When a robot arm loses power, a pin rises beside each motor shaft and must catch something that turns with it. That is this part. It also has to slip in a hard stop, to spare the gear.

- Shaft: 20 mm.
- The part is gripped between two flat hardened shims, 20 mm bore and 28 mm outside, pressed by 240 N. With grease the friction is 0.12.
- The space between the shims is 1.5 mm.
- The pin's head is 8.5 mm across, centred 33.2 mm from the shaft's axis. When risen it is level with the part.
- While the shaft runs free, a 2.5 mm rod stands at the pin's centre and crosses the part's level. It must never be touched.
- The rod comes out of a fixed nose, 6 mm across, which ends level with the part's upper face and stops the risen pin. The turning part must not touch it either.
- The shaft must be caught within 100° of turn, in either direction.
- 4,000 a year.

The part is a flat star, cut by laser from hardened spring steel strip 1.5 mm thick. Strip is flat enough to slip evenly between the shims, and needs no hardening afterwards.

Three arms would let the shaft turn 120°, so there are four, at 90°. Their tips reach 30.7 mm. The pin's head comes in to 28.95, an overlap of 1.75 mm; the rod begins at 31.95 and stays 1.25 mm clear.

At its full 6 mm the nose begins at 30.2, so the tips pass 0.5 mm under its edge with no gap in height, and rub. Arms that clear it by 0.5 mm end at 29.7 and overlap the pin's head by only 0.75 mm, too little for a brake. So the arms keep their length, and the nose's designer is asked to turn its last 1 mm down to 4 mm across. That end begins at 31.2, 0.5 mm outside the tips, and with a wall of about 0.7 mm round the rod it still stops the pin. Until that is done the nose is not cleared, and the star should not be made.

The hub is 29 mm across, so the 28 mm shims bear on it fully. The bore is 20.2 mm, free to turn on the shaft.

Slip torque is 0.12 × 240 × 2 × 12.2 mm = 0.70 N m, or 23 N at an arm's tip. An arm 4 mm wide then sees 23 × 16.2 / 4 = 93 MPa at its root, low for spring steel, which leaves room for the blow. Root corners have a 2 mm radius.

The model, in CadQuery:

```python
"""Large brake star."""

import cadquery as cq

STAR_T = 1.5
STAR_ARMS, STAR_ARM_WIDTH = 4, 4
PIN_D = 4

shaft_r = 20 / 2
stator_r = 30
pin_r = stator_r + 3.2
star_r = pin_r - PIN_D / 2 - 0.5  # 0.5 inside the nose's end, once that is turned down to 4 across

star = (
    cq.Workplane("XY")
    .circle(shaft_r + 4.5)
    .extrude(STAR_T)
    .polarArray(star_r / 2, 0, 360, STAR_ARMS)
    .box(star_r, STAR_ARM_WIDTH, STAR_T, centered=(True, True, False))
)
star = star.edges("|Z").filter(lambda e: e.Center().Length < star_r - 1).fillet(2)
star = star.edges("|Z").filter(lambda e: e.Center().Length > star_r).fillet(0.8)

result = star.faces(">Z").workplane(origin=(0, 0, STAR_T)).hole(2 * (shaft_r + 0.1))
```
